In a battery handset two spring leaves rest on a common minus pole until a button pushes one away. One part is to link that pole to the cell.

- Datum: the middle of the part's seat, a downward face in the shell; x toward the cells, z up.
- The seat has two studs, 1.4 mm across, at y = ±2.2. A post presses the part up between them.
- The leaves press upward with about 0.45 N each at (0, ±7.3). Their upper faces should rest at z = -0.8.
- The cell's minus end is at x = 4.1, its axis at y = -7.7, z = -8.6. The pole is at least 7 mm across and may be sunk 0.5 mm. The cell pushes with 2 to 5 N.
- A wall between seat and cell has a slot 4.8 mm wide at y = -7.7. Its face toward the cells is at x = 3.1 and can back the part.
- The plus contact's bar lies across x = 0 with its upper face at z = -2.2.
- Current is up to 0.8 A; 50,000 a year.

One strip of 0.4 mm brass can do it all, stamped and bent once, with no joint to solder. A bar 21 by 3.3 mm spans both leaves and sits on the two studs. From it a 4 mm neck passes through the wall's slot and bends down into a plate 6.8 mm wide in front of the cell.

The leaves press lightly, so they should touch at small spots. I emboss a point 0.8 mm across and 0.4 mm high over each leaf. With the strip's own 0.4 mm, that brings the touching face to z = -0.8. The points also keep the rest of the bar off the leaves.

On the plate a dimple 0.7 mm high and 2.6 mm across at its tip enters a sunk pole. The plate reaches 4 mm above and below the cell's axis, past the edge of a 7 mm pole. With a dimple of 0.5 mm, which is also the deepest sink allowed, the cell's rim would land on the plate just as the dimple met the pole, and no contact force would be assured. At 0.7 mm the rim stays 0.2 mm clear.

The wall leaves only 0.1 mm behind the plate, so the dimple grows toward the cell: a flush pole rests at x = 4.3, 0.2 mm further from the seat than the brief has it. The cell's spring goes from 2 to 5 N over the 1 mm between the shortest and the longest AA cell, so those 0.2 mm would add 0.6 N and bring the longest to 5.6 N. I ask the spring's designer to set this cell's tongue back by 0.2 mm, which keeps the push at 2 to 5 N. Nickel plating keeps the light contacts from tarnishing.

The model, in build123d:

```python
"""Minus contact."""

import math
from build123d import *

BUTTON_Y = 7.3
CELL_X = 22.2  # a flush minus pole, at rest on the dimple's tip
CELL_Y = 7.7
CELL_Z = 9.4
STUD_HOLE_D = 1.5
LEAF_X = 3.4
LEAF_Z = 16.5
LEAF_FLAT = 1.8
LEAF_RISE = 3
LEAF_BEND_R = 1
CONTACT_T, CONTACT_R, BAR_X, BAR_W, FINGER_X, FINGER_W = 0.4, 0.4, 17.9, 3.3, 10, 4
CONTACT_NECK_W, CONTACT_W, CONTACT_TOP, CONTACT_BOTTOM, DIMPLE_D, DIMPLE_H = 4, 6.8, 13.6, 5.4, 2.6, 0.7  # the dimple is 0.2 higher than a pole may be sunk
POINT_D = 0.8
REST_POINT_H = 0.4
REST_L = 21
REST_STUDS = 4.4
CONTACT_CORNER = 0.4


def sin(angle):
    return math.sin(math.radians(angle))


def cos(angle):
    return math.cos(math.radians(angle))


def tan(angle):
    return math.tan(math.radians(angle))


SIDES = (-1, 1)
STANDING = (Align.CENTER, Align.CENTER, Align.MIN)
LEAF_BEND_X = LEAF_X + LEAF_FLAT + LEAF_BEND_R * tan(LEAF_RISE / 2)
REST_Z = LEAF_Z + (BAR_X + POINT_D / 2 - LEAF_BEND_X) * tan(LEAF_RISE) + REST_POINT_H + CONTACT_T  # height of the bar's upper face in the handset; the model has it on z = 0


def bent_section(start, heading, thickness, moves):
    """A strip seen along y. One face starts at (x, z) and the metal lies to its right; a move is a length, or (angle to the left, inner radius)."""
    here, edges = Vector(*start), []
    with BuildSketch(Plane.XZ) as section:
        with BuildLine():
            right = Vector(sin(heading), -cos(heading))
            Line(here, here + right * thickness)
            for move in moves:
                if isinstance(move, tuple):
                    angle, radius = move
                    centre = here + right * (-radius if angle > 0 else radius + thickness)
                    for point in (here, here + right * thickness):
                        ThreePointArc(*[centre + (point - centre).rotate(Axis.Z, angle * part) for part in (0, 0.5, 1)])
                    here, right = centre + (here - centre).rotate(Axis.Z, angle), right.rotate(Axis.Z, angle)
                else:
                    ahead = right.rotate(Axis.Z, 90) * move
                    for point in (here, here + right * thickness):
                        Line(point, point + ahead)
                    here += ahead
            Line(here, here + right * thickness)
        make_face()
    return section.sketch


CONTACT_X = CELL_X - DIMPLE_H - BAR_X  # the plate's face toward the cell, from the middle of the bar
REST_HOLES = [side * REST_STUDS / 2 for side in SIDES]
level = REST_Z
length = REST_L
holes = REST_HOLES
y = -CELL_Y
point_x = BAR_X
point_h = -REST_POINT_H
fingers = ()

bend = CONTACT_R + CONTACT_T
with BuildPart() as contact:
    section = bent_section((0, 0), 0, CONTACT_T, [CONTACT_X - bend, (-90, CONTACT_R), level - bend - CONTACT_TOP])
    extrude(Pos(0, y) * section, amount=CONTACT_NECK_W / 2, both=True)
    with BuildSketch():
        RectangleRounded(BAR_W, length, CONTACT_CORNER)
        for finger in fingers:
            with Locations((0, finger)):
                RectangleRounded(BAR_X - FINGER_X, FINGER_W, CONTACT_CORNER, align=(Align.MAX, Align.CENTER))
    extrude(amount=-CONTACT_T)
    with Locations(*[(0, hole) for hole in holes]):
        Hole(STUD_HOLE_D / 2)
    faces = (0, -CONTACT_T) if point_h > 0 else (-CONTACT_T, 0)
    for z, mode in zip(faces, (Mode.ADD, Mode.SUBTRACT)):
        with Locations(*[Pos(point_x - BAR_X, side * BUTTON_Y, z) * Rot(0 if point_h > 0 else 180, 0, 0) for side in SIDES]):
            Cone(POINT_D / 2 + abs(point_h), POINT_D / 2, abs(point_h), align=STANDING, mode=mode)
    with BuildSketch(Plane.YZ.offset(CONTACT_X)):
        with Locations((y, CONTACT_TOP - level)):
            RectangleRounded(CONTACT_W, CONTACT_TOP - CONTACT_BOTTOM, CONTACT_CORNER, align=(Align.CENTER, Align.MAX))
    extrude(amount=-CONTACT_T)
    for x, mode in ((CONTACT_X, Mode.ADD), (CONTACT_X - CONTACT_T, Mode.SUBTRACT)):
        with Locations(Pos(x, y, CELL_Z - level) * Rot(0, 90, 0)):
            Cone(DIMPLE_D / 2 + DIMPLE_H, DIMPLE_D / 2, DIMPLE_H, align=STANDING, mode=mode)

result = contact.part
```
